The filter basket of a pool robot receives 15 m³/h from below, holds back fine dust and is lifted out full, with 1 kg of wet debris. Sizes count from the centre of the hull's inlet collar and from the plane on which the basket rests. The collar is about 41 x 157 mm and stands 7 mm above that plane. The hull leaves 128 mm fore and aft and 282 mm across. A cover closes at 130 mm height over a 2 mm squeezed seal, and its four spring tabs hook under points 120 mm up, 62 mm to either side of the middle. A carrying bail turns on 3 mm pins at 135 mm. Dirt must not fall back when the pump stops: a flap needs a 150 x 24 mm slot and three 4 mm pegs. Yearly need: 20,000.

Fine cloth clogs, so the walls give it as much area as they can. Twenty-four windows, about 53 x 52 mm on the long sides and 41 x 52 mm at the ends, open roughly 0.06 m². At 4.2 l/s the water passes them at 0.07 m/s.

The PP frame is injection moulded onto four sheets of cloth, which saves gluing and leaves no edge for dirt to pass. Its 2 mm walls lean by 2 degrees, for the mould and for easy lifting. The rim measures 116 x 256 mm, with a 4 mm lip for the cover's seal.

A riser 40 mm high brings the inlet slot above the settled dirt, and its top carries the flap's pegs. Four ramped noses under the lip catch the cover's tabs. An ear at each end, with a 3.2 mm hole, carries the bail.

The model, in FreeCAD:

```python
"""Basket."""

import math
import FreeCAD as App
import Part
from FreeCAD import Vector

INLET_L = 150
INLET_W = 24
INLET_FLAP_T = 2
PEG_D = 4
PEG_END = 2.5
BASKET_H = 128
BASKET_WALL = 2
BASKET_DRAFT = 2
BASKET_R = 6
BASKET_LIP = 4
BASKET = (116, 256)
RISER, RISER_H, SLOT_X, MESH_T = (46, 162), 40, 4, 0.5
BAIL_Z = 135
BAIL_PIN = 3
EAR_T = 3
CATCH_Y = 62
CATCH_W = 14
CATCH_Z = 120
CATCH_BARB = 0.8
EAR_Y = BASKET[1] / 2 + BASKET_LIP + 0.3

X, Y, Z = Vector(1, 0, 0), Vector(0, 1, 0), Vector(0, 0, 1)


def lean(length, draft):
    return abs(length) * math.tan(math.radians(draft))


def outline(corners, z=0):
    """A closed wire through corners (x, y) or (x, y, radius) at height z."""
    flat, runs = [Vector(c[0], c[1], z) for c in corners], []
    for k, c in enumerate(corners):
        p, r = flat[k], c[2] if len(c) > 2 else 0
        if not r:
            runs.append([p])
            continue
        a = (flat[k - 1] - p).normalize()
        b = (flat[(k + 1) % len(flat)] - p).normalize()
        half = a.getAngle(b) / 2
        middle = (a + b).normalize()
        runs.append([p + a * (r / math.tan(half)), p + middle * (r / math.sin(half) - r), p + b * (r / math.tan(half))])
    edges = []
    for run, after in zip(runs, runs[1:] + runs[:1]):
        if len(run) == 3:
            edges.append(Part.Arc(*run).toShape())
        if (run[-1] - after[0]).Length > 1e-6:
            edges.append(Part.LineSegment(run[-1], after[0]).toShape())
    return Part.Wire(edges)


def oblong(x0, x1, y0, y1, r, z=0, inset=0):
    r = max(r - inset, 0.3) if r else 0
    return outline([(x0 + inset, y0 + inset, r), (x1 - inset, y0 + inset, r), (x1 - inset, y1 - inset, r), (x0 + inset, y1 - inset, r)], z)


def stack(*wires):
    return Part.makeLoft(list(wires), True, True)


def block(x0, x1, y0, y1, z0, z1, r=0, draft=0, inset=0):
    """A rounded block of the given plan at z0, which narrows toward z1."""
    return stack(oblong(x0, x1, y0, y1, r, z0, inset), oblong(x0, x1, y0, y1, r, z1, inset + lean(z1 - z0, draft)))


def centred(length, width, at=(0, 0)):
    return at[0] - length / 2, at[0] + length / 2, at[1] - width / 2, at[1] + width / 2


def across(profile, y0=-250, y1=250):
    """A side profile of corners (x, z), drawn across the robot from y0 to y1."""
    place = App.Placement(Vector(0, y0, 0), App.Rotation(X, 90))
    return Part.Face(outline(profile).transformed(place.toMatrix())).extrude(Vector(0, y1 - y0, 0))


def flap_pegs(at, length, width):
    return [(at[0] - width / 2 - 6, at[1] + k * length / 3) for k in (-1, 0, 1)]


def tray(size, z0, z1, inset=0):
    """The drafted body of a basket whose rim has the given size at BASKET_H."""
    return stack(*(oblong(*centred(*size), BASKET_R + lean(BASKET_H, BASKET_DRAFT), z, inset + (BASKET_H - z) * lean(1, BASKET_DRAFT)) for z in (z0, z1)))


def pane(size, side, z0, z1, margin):
    """The part of a wall that carries mesh, seen from outside: side 0 is a long wall and 1 an end wall."""
    half = size[1 - side] / 2 - BASKET_R - lean(BASKET_H, BASKET_DRAFT) - margin
    return -half, half, z0, z1


def windows(size, side, z0):
    a, b, low, high = pane(size, side, z0 + 9, BASKET_H - 9, 4)
    count, bar = (4, 2)[side], 5
    wide, tall = (b - a + bar) / count, (high - low + bar) / 2
    turn = App.Placement(Vector(), (App.Rotation(Vector(1, 1, 1), 120), App.Rotation(X, 90))[side]).toMatrix()
    near = size[side] / 2 - lean(BASKET_H, BASKET_DRAFT) - BASKET_WALL - 1
    return [block(a + i * wide, a + (i + 1) * wide - bar, low + j * tall, low + (j + 1) * tall - bar, way * near, way * (size[side] / 2 + 1), 3).transformed(turn)
            for way in (1, -1) for i in range(count) for j in range(2)]


def mesh_sheets(size, z0):
    """The four sheets of cloth that stand in the mould."""
    return [mesh(size, side, z0).transformed(place.toMatrix()) for side in (0, 1) for place in mesh_places(size, side, z0)]


def basket_frame(size, z0, lip, top):
    frame = tray(size, z0, top)
    frame = frame.fuse(block(*centred(BASKET[0] + 2 * lip, BASKET[1] + 2 * lip), top - 2, top, BASKET_R + lean(BASKET_H, BASKET_DRAFT) + lip)).removeSplitter()
    frame = frame.cut(tray(size, z0 + BASKET_WALL, top, BASKET_WALL))
    frame = frame.cut(windows(size, 0, z0) + windows(size, 1, z0))
    return frame.cut(mesh_sheets(size, z0))


CATCHES = [App.Placement(Vector(), App.Rotation(Z, turn)) * App.Placement(Vector(0, y, 0), App.Rotation()) for turn in (0, 180) for y in (-CATCH_Y, CATCH_Y)]
CATCH_X = BASKET[0] / 2 + BASKET_LIP + 0.2


def catch_nose():
    """A ledge between two ramps, under the basket's lip."""
    wall, tip, half = BASKET[0] / 2 - 1, CATCH_X + CATCH_BARB, CATCH_W / 2
    nose = across([(wall, CATCH_Z), (tip, CATCH_Z), (tip, CATCH_Z + 1.6), (CATCH_X - 0.2, CATCH_Z + 4.6), (CATCH_X - 0.2, BASKET_H - 2), (wall, BASKET_H - 2)], -half, half)
    return nose.cut(block(wall, tip, 1.8 - half, half - 1.8, CATCH_Z + 1.6, BASKET_H))


def mesh(size, side, z0):
    a, b, low, high = pane(size, side, z0 + 4, BASKET_H - 4, 0.3)
    return block(*centred(b - a, high - low), -MESH_T, 0, 2)


def mesh_places(size, side, z0):
    """A sheet lies flush in the inside of each of two facing walls, which are moulded onto it."""
    z = (z0 + BASKET_H) / 2
    reach = size[side] / 2 - BASKET_WALL - lean(BASKET_H - z, BASKET_DRAFT)
    return [App.Placement(Vector(0, 0, z), App.Rotation(Z, 90 * (1 - side) + turn)) * App.Placement(Vector(0, reach, 0), App.Rotation(X, 90 - BASKET_DRAFT))
            for turn in (0, 180)]


basket = basket_frame(BASKET, 0, BASKET_LIP, BASKET_H)
basket = basket.fuse([catch_nose().transformed(place.toMatrix()) for place in CATCHES]).removeSplitter()
basket = basket.fuse(block(CATCH_X - 1, CATCH_X + CATCH_BARB, -8, 8, BASKET_H - 2, BASKET_H)).removeSplitter()  # the gate's pad
basket = basket.fuse(block(*centred(*RISER), 0, RISER_H, 6, BASKET_DRAFT)).removeSplitter()
basket = basket.cut(block(*centred(*RISER), 0, RISER_H - BASKET_WALL, 6, BASKET_DRAFT, BASKET_WALL))
basket = basket.cut(block(*centred(INLET_W, INLET_L, (SLOT_X, 0)), RISER_H - BASKET_WALL, RISER_H, 3))
basket = basket.fuse([Part.makeCylinder(PEG_D / 2, INLET_FLAP_T + PEG_END, Vector(x, y, RISER_H)) for x, y in flap_pegs((SLOT_X, 0), INLET_L, INLET_W)])
for side in (-1, 1):
    basket = basket.fuse(block(-7, 7, *sorted((side * (EAR_Y - 1), side * (EAR_Y + EAR_T))), BASKET_H - 2, BASKET_H)).removeSplitter()
    basket = basket.fuse(across([(-7, BASKET_H), (7, BASKET_H), (4, BAIL_Z + 3.6, 3), (-4, BAIL_Z + 3.6, 3)], *sorted((side * EAR_Y, side * (EAR_Y + EAR_T))))).removeSplitter()
basket = basket.cut(Part.makeCylinder((BAIL_PIN + 0.2) / 2, 300, Vector(0, -150, BAIL_Z), Y))

result = basket.removeSplitter()
Part.show(result)
```
